A short post carries the cameras on our rover, leaning 12° forward, and it needs a foot. Three a year.

The post is a slotted aluminium bar, 20 x 20 mm. It has an M5 thread in its lower end, on its axis, and an M4 nut that can stand anywhere in the slot of its rear face. Datum is the point where the post's axis meets the shelf's top; the post ends 9 mm above it, measured along the axis. The shelf has four M4 threads at 14 mm fore and aft and 20 mm left and right of the datum.

Post, cameras and their holder weigh 0.5 kg, with the centre about 150 mm up. With 3 g of bump that is 15 N, or 2.3 N m at the foot. The cameras must not shift, because they are calibrated against other sensors.

A leaning square socket on a flat plate is awkward to mill and simple to print, so it is one piece of PA12, sintered from powder.

Calibrated cameras allow no rattle, yet a printed socket needs play. I put none at the rear, 0.4 mm at the front and 0.2 mm at each side: an M4 screw through the rear wall draws the post against that wall, and an M5 from below draws it down onto the floor. The M5's head and a 15 mm washer hide in a 16 mm sink; 3.5 mm of floor, 1 mm of washer and 2.75 mm of head fit in the 9 mm under the post.

The socket is 27 mm square outside and grips 20 mm of post. At 2.3 N m its root sees about 1 MPa. The plate is 44 × 52 × 5 mm, with room for 12 mm washers on the four shelf screws, which spread their pressure on the nylon.

The part in build123d (millimetres):

```python
"""Mast foot. Holds the post at its lean; one screw draws it down into the socket, and one against the rear wall."""

from build123d import *

PRINT_PLAY = 0.4
PROFILE = 20
CLEAR = {2.5: 2.9, 3: 3.4, 4: 4.5, 5: 5.5}  # clearance holes
PANEL_R = 3
MAST_LEAN = 12
MAST_FROM = 9
MAST_L = 108
SOCKET, SOCKET_L, HEAD_SOCKET_L, SOCKET_WALL, HEAD_SINK_D = 27, 20, 16, 3.5, 16
SOCKET_SCREWS = (MAST_FROM + SOCKET_L - 9, MAST_FROM + MAST_L - HEAD_SOCKET_L / 2)  # along the post, in its rear slot
FOOT, FOOT_SCREWS = (44, 52, 5), [(x, y) for x in (-14, 14) for y in (-20, 20)]
SUB = Mode.SUBTRACT
ON_BASE = (Align.CENTER, Align.CENTER, Align.MIN)
HANGING = (Align.CENTER, Align.CENTER, Align.MAX)


def plate_outline(length, width, holes, radius=PANEL_R):
    """A rounded rectangle with groups of holes: (diameter, points)."""
    with BuildSketch() as outline:
        RectangleRounded(length, width, radius)
        for d, points in holes:
            with Locations(*points):
                Circle(d / 2, mode=SUB)
    return outline.sketch


def socket_section():
    """The post's room in a socket: all its play lies at the front and the sides, and the post bears on the rear wall."""
    with BuildSketch() as section, Locations((-PRINT_PLAY / 2, 0)):
        Rectangle(PROFILE + PRINT_PLAY, PROFILE + PRINT_PLAY)
    return section.sketch


lean = Rot(0, -MAST_LEAN, 0)
with BuildPart() as foot:
    with BuildSketch(Plane(lean).offset(MAST_FROM + SOCKET_L)):
        RectangleRounded(SOCKET, SOCKET, 3)
    extrude(amount=-2 * SOCKET_L)
    split(bisect_by=Plane.XY)
    extrude(plate_outline(*FOOT[:2], [(CLEAR[4] + PRINT_PLAY, FOOT_SCREWS)], 5), amount=FOOT[2])
    with BuildSketch(Plane(lean).offset(MAST_FROM)):
        add(socket_section())
    extrude(amount=MAST_L, mode=SUB)
    with Locations(lean * Pos(0, 0, MAST_FROM)):
        Hole((CLEAR[5] + PRINT_PLAY) / 2)
        with Locations((0, 0, -SOCKET_WALL)):
            Cylinder(HEAD_SINK_D / 2, SOCKET_L, align=HANGING, mode=SUB)
    with Locations(lean * Pos(0, 0, SOCKET_SCREWS[0])):
        Cylinder((CLEAR[4] + PRINT_PLAY) / 2, SOCKET, rotation=(0, 90, 0), align=ON_BASE, mode=SUB)

result = foot.part
```
